Top of the ballasted stand of a door manipulator. It carries the column and all deck equipment. Datum: centre of the top face. Indoors; 12 a year.

- Column foot: 25.4 mm thick, held by eight M20 × 55 bolts on 3 mm washers at (±205, ±205), (±205, 0) and (0, ±205). Moment 9.3 kNm, any direction.
- Below lies solid ballast; no bolt may touch it.
- Side skirts stand 1,081 mm apart inside.
- Four levelling nuts, 44.2 mm across, pass through at (±510, ±510).
- M8 screws, 15 mm in: receiver x −525/−265, y −75/195; compressor x 312/442, y −7/223; battery x −5/175, y 295/505; hydraulic pack x 245/405, y 345/505.
- M6 screws, 10.5 mm in: cabinet x 272/482, y −7/223.
- M4 screws, 7 mm in: spirit level x −308/−266, y −368.

The column's bolts set the thickness. Washer and foot use 28.4 mm of their 55 mm, so 26.6 mm reaches into this plate. At 31.75 mm it takes all of that in thread, 1.3 times the diameter, and leaves 5 mm before the ballast. Under 9.3 kNm the most loaded bolt pulls about 5.6 kN, taking the foot to pivot on its edge, so threads in mild steel are ample and no nuts are needed where nobody could reach them.

S235 plate is cheap, welds well and adds weight where weight is wanted. It is plasma-cut to 1,081 mm square, to fill the space between the skirts, then drilled and tapped. Holes of 44.5 mm give the levelling nuts 0.3 mm of play.

The equipment's threads are blind: M8 is 18 mm deep, M6 13 mm and M4 9 mm. Each is deeper than its screw goes, and the drilled core stays inside the plate.

The model, in CadQuery:

```python
"""Deck plate. z = 0 is its underside; the brief's datum, the centre of the top face, lies at z = 31.75."""

import math
import cadquery as cq


def polar(radius, degrees):
    return radius * math.cos(math.radians(degrees)), radius * math.sin(math.radians(degrees))


def circle_of(pcd, count, start=0):
    return [polar(pcd / 2, start + 360 * k / count) for k in range(count)]


def corners_of(x, y):
    return [(x, y), (-x, y), (-x, -y), (x, -y)]


def shifted(points, centre):
    return [(x + centre[0], y + centre[1]) for x, y in points]


T10 = 9.53
T32 = 31.75
PITCH = {3: 0.5, 4: 0.7, 5: 0.8, 6: 1, 8: 1.25, 10: 1.5, 12: 1.75, 16: 2, 20: 2.5, 24: 3}  # ISO metric coarse
BASE = 1100
SLAB = BASE - 2 * T10
JACK_AT = 510
JACK_HOLE = 44.5
LEVEL_AT, LEVEL_SCREWS = (-287, -368), [(-21, 0), (21, 0)]
RECEIVER_AT = (-395, 60)
RECEIVER_FEET = corners_of(130, 135)
CABINET_AT = (377, 108)
CABINET_W = 240
CABINET_EDGE = 15
CABINET_PITCH_Y = 115
CABINET_FEET = corners_of(CABINET_W / 2 - CABINET_EDGE, CABINET_PITCH_Y)
COMPRESSOR_FEET = corners_of(65, 115)
BATTERY_AT = (85, 400)
BATTERY_FEET = corners_of(90, 105)
PACK_AT, PACK_FEET = (325, 425), corners_of(80, 80)
FOOT_BOLT_AT = 205
FOOT_BOLTS = corners_of(FOOT_BOLT_AT, FOOT_BOLT_AT) + circle_of(2 * FOOT_BOLT_AT, 4)


def tapped(points, z, thread, depth):
    """Blind threads, over a core hole that is three pitches deeper."""
    pitch = PITCH[thread]
    core, floor = round(thread - pitch + 0.01, 1), depth + 3 * pitch
    cutter = (
        cq.Workplane("XZ")
        .polyline([
            (0, 1),
            (thread / 2, 1),
            (thread / 2, -depth),
            (core / 2, -depth),
            (core / 2, -floor),
            (0, -floor - 0.3 * core),
        ])
        .close()
        .revolve(360, (0, 0), (0, 1))
        .val()
    )
    return cq.Workplane("XY", origin=(0, 0, z)).pushPoints(points).eachpoint(lambda loc: cutter.moved(loc))


def slab_plate():
    return (
        cq.Workplane("XY")
        .box(SLAB, SLAB, T32, centered=(True, True, False))
        .faces(">Z")
        .workplane(origin=(0, 0, 0))
        .pushPoints(corners_of(JACK_AT, JACK_AT))
        .hole(JACK_HOLE)
    )


DECK_M8 = shifted(RECEIVER_FEET, RECEIVER_AT) + shifted(COMPRESSOR_FEET, CABINET_AT) + shifted(BATTERY_FEET, BATTERY_AT) + shifted(PACK_FEET, PACK_AT)
DECK_BLIND = [(DECK_M8, 8, 18), (shifted(CABINET_FEET, CABINET_AT), 6, 13), (shifted(LEVEL_SCREWS, LEVEL_AT), 4, 9)]  # places, thread, depth


def make_deck_plate():
    plate = slab_plate().faces(">Z").workplane(origin=(0, 0, 0)).pushPoints(FOOT_BOLTS).hole(20)
    for points, thread, depth in DECK_BLIND:
        plate = plate.cut(tapped(points, T32, thread, depth))
    return plate


result = make_deck_plate()
```
